Two posts hold the nose of a quadcopter's top deck above its bottom plate.

- Clear distance between the plates: 37.5 mm, which the post sets.
- Both plates are carbon fibre laminate, 1.5 mm thick with 3.2 mm holes. An M3 × 6 button head screw comes through each, tightened to 0.5 N m.
- Taking the post axis as datum, an upright camera plate has its edge 3 mm away on the inner side. It must not touch.
- The screws will be undone for repairs.
- Rain, dust and wet grass are normal.
- Mass counts on an aircraft.
- Quantity: 10,000 a year.

The camera plate 3 mm from the axis limits the diameter. A 5 mm round leaves 0.5 mm beside it and still has a wall around an M3 thread. At 0.5 N m the screw pulls about 0.5 / (0.2 × 0.003) = 830 N. On the 12.6 mm² of metal outside the thread that is 66 MPa, well within 6061-T6 aluminium.

The post is turned from 5 mm bar, cut to 37.5 mm, tapped at both ends and anodised against weather and against the carbon plates, which corrode bare aluminium in the wet. Each thread is 8 mm deep in a 12 mm core hole. The screw uses 4.5 mm of it, so it cannot bottom before it clamps. About 12 mm stays solid in the middle.

The end chamfers are only 0.1 mm, to keep as much seat as possible on the laminate.

The part in CadQuery (millimetres):

```python
"""Long post."""

from math import radians, tan
import cadquery as cq

SHEET = 1.5
ARM_THICK = 4
M3 = 3
M3_CORE = 2.5
POST_D = 5
SPACER_LENGTH = 6
SHORT_POST = 26
LONG_POST = SPACER_LENGTH + ARM_THICK + SHEET + SHORT_POST
SEAT_CHAMFER, FOOT_CHAMFER = 0.1, 0.4
THREAD_DEPTH, CORE_DEPTH, DRILL_POINT = 8, 12, 118
length = LONG_POST
both_ends = True

tip = CORE_DEPTH + M3_CORE / 2 / tan(radians(DRILL_POINT / 2))
post = (
    cq.Workplane("XY")
    .circle(POST_D / 2)
    .extrude(length)
    .faces(">Z")
    .edges()
    .chamfer(SEAT_CHAMFER)
    .faces("<Z")
    .edges()
    .chamfer(SEAT_CHAMFER if both_ends else FOOT_CHAMFER)
)
tapped_hole = (
    cq.Workplane("XZ")
    .polyline(
        [
            (0, length),
            (0, length - tip),
            (M3_CORE / 2, length - CORE_DEPTH),
            (M3_CORE / 2, length - THREAD_DEPTH),
            (M3 / 2, length - THREAD_DEPTH),
            (M3 / 2, length),
        ]
    )
    .close()
    .revolve(360, (0, 0, 0), (0, 1, 0))
)
post = post.cut(tapped_hole)
if both_ends:
    post = post.cut(tapped_hole.mirror("XY", (0, 0, length / 2)))

result = post
```
